We need the beam that ties the rear of a pallet robot's chassis together, 60 a year. Sizes are from the floor and the robot's centreline.

It lies across the robot on a 10 mm steel chassis plate whose top is at 170 mm. Two posts come down on it, 350 mm left and right of centre. Each stands on a 70 x 190 x 12 mm pad whose underside is at 290 mm. The pads have M12 threads right through, 50 mm either side of the post's centre, and are tapped in place. Two lengthwise beams, 60 wide and 120 high, butt against its front face 290 mm from centre.

Casters sit under the plate, 405 mm from centre. Each post brings up to 4 kN. Worst case: one caster hangs over a dip and the other carries both posts. The cover panels' brackets stand on the plate at both ends and limit the length to 934 mm. Indoor use.

The height between plate and pads is 120 mm, and the two lengthwise beams are 60 x 120, so I take the same hollow section in S235 with a 4 mm wall. It is sawn square to 900 mm, which reaches past both caster centres and stays 17 mm clear of the panels' brackets at each end. It is welded to the plate and coated with the chassis.

With one caster hanging, the lengthwise beams keep this one from tipping. It bends most where the one nearer the loaded caster joins: 8 kN x 0.115 m - 4 kN x 0.06 m = 0.68 kN m. With the hole there taken off, the section is stressed to under 20 MPa, so the neighbours set its size, not its strength.

Four 16 mm holes go through the top wall only, at 300 and 400 mm from centre. They lie under the pads' M12 threads and let the tap run right through.

CAD program (CadQuery, mm):

```python
"""Rear cross beam, lying along Y. The origin is its middle, on the robot's centreline and 230 mm above the floor."""

import cadquery as cq

BEAM_W = 60
BEAM_H = 120
TUBE_WALL = 4
CROSS_BEAM_L = 900
POST_Y = 350
FOOT_BOLT = 50
SIGNS = (1, -1)


def box_tube(w, h, wall, r, length):
    outside = cq.Workplane("XY").box(w, length, h).edges("|Y").fillet(r)
    inside = cq.Workplane("XY").box(w - 2 * wall, length, h - 2 * wall).edges("|Y").fillet(r - wall)
    return outside.cut(inside)


def make_rear_cross_beam():
    return (
        box_tube(BEAM_W, BEAM_H, TUBE_WALL, 2 * TUBE_WALL, CROSS_BEAM_L)
        .faces(">Z")
        .workplane(origin=(0, 0, 0))
        .pushPoints([(0, s * POST_Y + k * FOOT_BOLT) for s in SIGNS for k in SIGNS])
        .hole(16, 2 * TUBE_WALL)  # room for the tap
    )


result = make_rear_cross_beam()
```
